An elderly user hits this button to call for help, often with an unsteady hand. It sits in the front of a domed cover, and green lamps behind must shine through it. Millimetres: x across from the middle, y rearward, z up from the table.

- Window: round-ended, 58.6×25.6, centre y=−99, z=37.5.
- Hinge: axis along x at y=−95, z=10.5. Two 3 mm pins, |x| 17 to 31, turn in fixed cheeks at |x| 26 to 31.
- Rest stop: a fixed face at y=−89.5, behind which the ends at |x| 33.5 lie.
- Two return springs at x ±33.5, z=37.5: inside diameter 4.7, 0.34 N/mm, free length 11.5, standing on a circuit board at y=−79.5.
- Key switch: stem tip at y=−94.4 on the centre; closes after 1.7 more, has 3.7 left in all; 0.8 N spring.
- Closes below 10 N pressed anywhere; a hard blow must not bottom the switch.
- 200 a year.

A cap guided straight in could cock when hit at one end. This one is a rigid flap on a hinge 27 mm below its middle, so it always moves as one.

The springs seat at y=−87, which compresses them by 4 mm. At the closing point they give 2 × 0.34 × 5.7 = 3.9 N, and the switch, half way down, adds about half a newton. That makes 4.4 N in the middle and, by leverage, 8 N at the lower edge.

A lug at each end rests on the fixed stop. A tapered post on it guides the spring and lands on the board after 2.9 mm, before the switch's 3.7 mm are used up. 

Cap, flap, knuckles and posts are one piece of translucent resin. At 200 a year printing avoids a tool for this undercut shape. The cap is hollow with a 2.4 mm wall, so the lamps light it.

CAD program (build123d, mm):

```python
"""Call button. A cap on a flap, with two knuckles below."""

import functools
import math
from build123d import *

ADD, CUT, KEEP = Mode.ADD, Mode.SUBTRACT, Mode.INTERSECT
WALL = 2.4
DRAFT = 0.6
LAP_ROWS = [(-3, 77.5, -106.5, 73, 3.9), (9, 76.5, -105, 71.5, 3.7), (21, 75.5, -103, 70, 3.5), (33, 74.5, -100.5, 68, 3.3),
            (45, 73, -97, 64.5, 3.1), (56, 70.5, -91.5, 60, 3), (66, 67, -83, 54.5, 2.9), (74.5, 62, -72.5, 48.5, 2.8),
            (81, 55.5, -60.5, 42, 2.8), (86, 47.5, -48, 36, 2.8), (89, 39.5, -37.5, 30.5, 2.8), (90.5, 31, -28, 24, 2.8)]
CALL_Z, CALL_SIZE = 37.5, (58, 25)
CALL_HINGE = (-95, 10.5)
CALL_BOARD_Y = -79.5
KNUCKLE_D = 7
KNUCKLE_X = (17, 25.7)
HINGE_SEAT = 3.1
FLAP_Y, FLAP_LOW, FLAP_REAR = (-97, -93), 17, -87
LUG_X, LUG_D, LUG_Y, LUG_POST = 33.5, 5.6, -89.5, (4.4, 2.6, 4.6)  # a lug at each end; its post guides a spring, and lands on the board
KEY_H = 11.6
KEY_STEM = 3.6
KEY_PRELOAD = 0.3


def level(z):
    return Plane.XY.offset(z)


def front(y):
    """Seen from the front: x across, z up."""
    return Plane.XZ.offset(-y)


def side(x):
    """Seen from the right: y across, z up."""
    return Plane.YZ.offset(x)


PLANES, WAYS = {"x": side, "y": front, "z": level}, {"x": Vector(1, 0, 0), "y": Vector(0, 1, 0), "z": Vector(0, 0, 1)}


def rise(run, angle):
    return run * math.tan(math.radians(angle))


def both(*points):
    """Each point and its twin on the left."""
    return [(s * p[0], *p[1:]) for p in points for s in (1, -1)]


def about(middle, width):
    return middle - width / 2, middle + width / 2


def polar(r, angle):
    return r * math.cos(math.radians(angle)), r * math.sin(math.radians(angle))


def block(xs, ys, zs, mode=ADD):
    with Locations((min(xs), min(ys), min(zs))):
        Box(*(max(v) - min(v) for v in (xs, ys, zs)), align=Align.MIN, mode=mode)


def rounds(axis, points, d, start, end, mode=ADD):
    """Round bosses, or holes, along x, y or z from start to end."""
    with Locations(*[PLANES[axis]((start + end) / 2) * Pos(*p) for p in points]):
        Cylinder(d / 2, abs(end - start), mode=mode)


def cones(axis, points, d, tip, root, mode=ADD, draft=DRAFT):
    """Moulded bosses, or cored holes: d at the tip, growing toward the root."""
    places = [Plane((PLANES[axis](tip) * Pos(*p)).position, z_dir=WAYS[axis] * (root - tip)) for p in points]
    with Locations(*places):
        Cone(d / 2, d / 2 + rise(abs(root - tip), draft), abs(root - tip), align=(Align.CENTER, Align.CENTER, Align.MIN), mode=mode)


def prism(outline, y0, y1, mode=ADD):
    """An outline seen from the front, from y0 back to y1."""
    extrude(front(y0) * outline, amount=y1 - y0, dir=(0, 1, 0), mode=mode)


def slot_outline(size, at=(0, 0), grow=0):
    with BuildSketch(mode=Mode.PRIVATE) as slot:
        with Locations(at):
            SlotOverall(size[0] + 2 * grow, size[1] + 2 * grow)
    return slot.sketch


def lap_outline(half, y0, y1, n, count=32):
    """Points round a full oval, from the middle of the rear."""
    points = []
    for k in range(count):
        c, s = polar(1, 90 + 360 * k / count)
        r = (abs(c) ** n + abs(s) ** n) ** (-1 / n)
        points.append((half * r * c, (y0 + y1) / 2 + (y1 - y0) / 2 * r * s))
    return points


@functools.cache
def lap_body(inset=0):
    with BuildPart() as lap:
        for k, (z, half, y0, y1, n) in enumerate(LAP_ROWS):
            below, above = LAP_ROWS[max(k - 1, 0)], LAP_ROWS[min(k + 1, len(LAP_ROWS) - 1)]
            lean = math.atan2(above[2] - below[2] + below[1] - above[1], 2 * (above[0] - below[0]))
            step = inset * math.cos(lean)
            points = lap_outline(half - step, y0 + step, y1 - step, n)
            with BuildSketch(level(z - inset * math.sin(lean))):
                with BuildLine():
                    add(Edge.make_spline([Vector(*p) for p in points], periodic=True, parameters=list(range(len(points) + 1))))
                make_face()
        loft()
    return lap.part


def call_outline(grow=0):
    return slot_outline(CALL_SIZE, (0, CALL_Z), grow)


z, (root, tip, long) = CALL_HINGE[1], LUG_POST
with BuildPart() as hollow:
    prism(call_outline(-WALL), -120, CALL_BOARD_Y)
    add(lap_body(WALL - 0.8), mode=KEEP)
with BuildPart() as button:
    prism(call_outline(), -120, FLAP_REAR)
    add(lap_body(-0.8), mode=KEEP)
    block(about(0, 2 * KNUCKLE_X[1]), FLAP_Y, (FLAP_LOW, CALL_Z - 7.5))
    prism(slot_outline((2 * LUG_X + LUG_D, LUG_D), (0, CALL_Z)), LUG_Y, FLAP_REAR)
    add(hollow.part, mode=CUT)
    for s in (1, -1):
        knuckle = [s * x for x in KNUCKLE_X]
        block(knuckle, FLAP_Y, (z, FLAP_LOW))
        rounds("x", [CALL_HINGE], KNUCKLE_D, *knuckle)
        rounds("x", [CALL_HINGE], HINGE_SEAT, *knuckle, CUT)
    cones("y", both((LUG_X, CALL_Z)), tip, FLAP_REAR + long, FLAP_REAR, draft=math.degrees(math.atan((root - tip) / 2 / long)))
    rounds("y", [(0, CALL_Z)], 6, -99, CALL_BOARD_Y - KEY_H - KEY_STEM + KEY_PRELOAD)  # bears on the MX stem

result = button.part
```
